Handwheels move a milling machine's table through screws that advance 4 mm a turn. Beside each wheel sits this dial, on which the operator reads the travel.
- It fits on a sleeve 25.96 mm in diameter and 20 mm long, which turns with the screw. At one end of the sleeve is a fixed housing with an index mark, at the other the wheel's hub; the dial may rub on neither.
- It reads to 0.1 mm.
- It can be set to zero at any position of the wheel with a 3 mm hexagon key, and then turns with the sleeve.
- Nothing may stand out where a hand passes.
- It bears no load but the touch of a hand.
- Cutting oil and chips reach it daily, and it must stay legible.
- Three a machine, 900 a year.

Reading 0.1 mm on a 4 mm lead takes 40 lines. On a ring 48 mm in diameter they stand π x 48 / 40 = 3.8 mm apart, easy to tell by eye. They are cut 0.2 mm deep, start at the edge beside the index mark, and are 3 mm long, every fifth one 4.5 mm.

Without figures the eight long lines look alike, and the operator can misread the travel by 0.5 mm or a multiple of it. So figures 3 mm high are engraved between the long lines and the screw's hole, 1.25 mm clear of both: 0 at the line that points to the hole, then 0.5 more at each long line up to 3.5, rising anticlockwise as seen from the wheel. A wheel turned clockwise thus brings rising figures to the index mark, and they stand upright for whoever turns it. They are 0.2 to 0.3 mm deep, since each is cut with a flat floor into the round face.

The ring is 19 mm long on the 20 mm sleeve, which leaves 0.5 mm free at each end. Its 26 mm bore turns easily on the sleeve for zeroing.

An M6 set screw then holds it. The wall is 11 mm thick, so a screw 10 mm long ends 1 mm below the surface and can't catch a hand. Its hole lies 13 mm from the graduated edge, clear of lines and figures.

The ring is turned from C45, since the thread is loosened at every zeroing and would soon wear in plastic. Chrome plating keeps oil and rust from hiding the lines.

CAD program (build123d, mm):

```python
"""Screw dial."""

import math
from build123d import *

TICK_DEPTH = 0.2
TICK_CUTTER = 1
TICK_LENGTH = 4.5
EDGE = 0.4  # broken edges of turned pieces
DIAL_D = 48
DIAL_SLEEVE = 26
DIAL_LENGTH = 20
SCREW_TICKS = 40
DIAL_SCREW = 13
FIGURE = (1.6, 3, 0.4, 0.3)  # width, height, stroke, depth in the middle of its flat floor
FIGURE_PITCH = 1.4  # from a figure to the decimal point
FIGURE_Z = 7.25  # their middle, halfway between the long lines and the screw's hole
STROKES = {  # the cutter's path, in half widths and half heights
    "0": [(-1, -1), (1, -1), (1, 1), (-1, 1), (-1, -1)],
    "1": [(-1, 1), (0, 1), (0, -1), (-1, -1), (1, -1)],
    "2": [(-1, 1), (1, 1), (1, 0), (-1, 0), (-1, -1), (1, -1)],
    "3": [(-1, 1), (1, 1), (1, 0), (-1, 0), (1, 0), (1, -1), (-1, -1)],
    "5": [(1, 1), (-1, 1), (-1, 0), (1, 0), (1, -1), (-1, -1)],
    ".": [(0, -1), (0, -1)],
}
ADD = Mode.ADD
CUT = Mode.SUBTRACT
UP = (0, 0, 1)
REAR = (1, 0, 0)


def polar(radius, angle):
    return radius * math.cos(math.radians(angle)), radius * math.sin(math.radians(angle))


def frame(origin, z=UP, x=None):
    return Location(Plane(origin, x_dir=x, z_dir=z))


def disc(diameter, start, end, places=((0, 0),), mode=ADD):
    with Locations(*places), Locations((0, 0, (start + end) / 2)):
        Cylinder(diameter / 2, abs(end - start), mode=mode)


def bore(diameter, start, end, places=((0, 0),)):
    disc(diameter, start, end, places, CUT)


def sketch(outline, radius=0):
    """A face from its corners; a third number on a corner is its own radius."""
    with BuildSketch() as section:
        Polygon(*(p[:2] for p in outline), align=None)
        for u, v, r in ((*p, radius)[:3] for p in outline):
            if r:
                fillet(section.vertices().sort_by_distance((u, v, 0))[0], r)
    return section.sketch


def turned(profile, mode=ADD):
    """Revolves (radius, z) corners about z; a third number rounds the corner."""
    add(revolve(Plane.XZ * sketch(profile), Axis.Z, mode=Mode.PRIVATE), mode=mode)


def stepped(start, *steps, mode=ADD, ends=(EDGE, EDGE)):
    """A shaft with chamfered ends, or a bore, from (diameter, where it ends) steps."""
    profile, z = [], start
    for diameter, end in steps:
        profile += [(diameter / 2, z), (diameter / 2, end)]
        z = end
    if mode == ADD:
        (first, _), (last, _), (near, far) = profile[0], profile[-1], ends
        profile = [(first - near, start), (first, start + near), *profile[1:-1], (last, z - far), (last - far, z)]
    turned([(0, start), *profile, (0, z)], mode)


def tick_places(diameter, count, first=0, span=360):
    """Where the cutter stands for each graduation, and the share of the full length that it cuts."""
    step = span / (count - (span < 360))
    return [(polar(diameter / 2 + TICK_CUTTER / 2 - TICK_DEPTH, first + step * k), 2 / 3 if k % 5 else 1) for k in range(count)]


def ticks(diameter, start, length, *spread):
    """Graduations along a round face."""
    for share in (1, 2 / 3):
        if places := [at for at, own in tick_places(diameter, *spread) if own == share]:
            bore(TICK_CUTTER, start, start + share * length, places)


def lettering(text):
    """Square figures, centred on the origin."""
    width, height, stroke, _ = FIGURE
    with BuildSketch() as section:
        for k, figure in enumerate(text):
            middle = FIGURE_PITCH * (k - (len(text) - 1) / 2)
            path = [(middle + u * (width - stroke) / 2, v * (height - stroke) / 2) for u, v in STROKES[figure]]
            for (a, b), (c, d) in zip(path, path[1:]):
                with Locations(((a + c) / 2, (b + d) / 2)):
                    Rectangle(abs(c - a) + stroke, abs(d - b) + stroke)
    return section.sketch


def figures(diameter, middle, texts):
    """Engraved at even angles along a round face, anticlockwise and upright as seen from +z."""
    for k, text in enumerate(texts):
        angle = 360 * k / len(texts)
        out, right = (*polar(1, angle), 0), (*polar(1, angle - 90), 0)
        floor = frame((*polar(diameter / 2 - FIGURE[3], angle), middle), out, right)
        extrude(floor * lettering(text), 1, dir=out, mode=CUT)


diameter = DIAL_D
hole = DIAL_SLEEVE
length = DIAL_LENGTH - 1
count = SCREW_TICKS
screw = DIAL_SCREW
size = 6

with BuildPart() as ring:
    stepped(0, (diameter, length))
    bore(hole, 0, length)
    ticks(diameter, 0, TICK_LENGTH, count)
    figures(diameter, FIGURE_Z, [f"{k / 2:g}" for k in range(count // 5)])  # 0 to 3.5, one at each long line
    bore(size, 0, diameter, [frame((0, 0, screw), REAR)])

result = ring.part
```
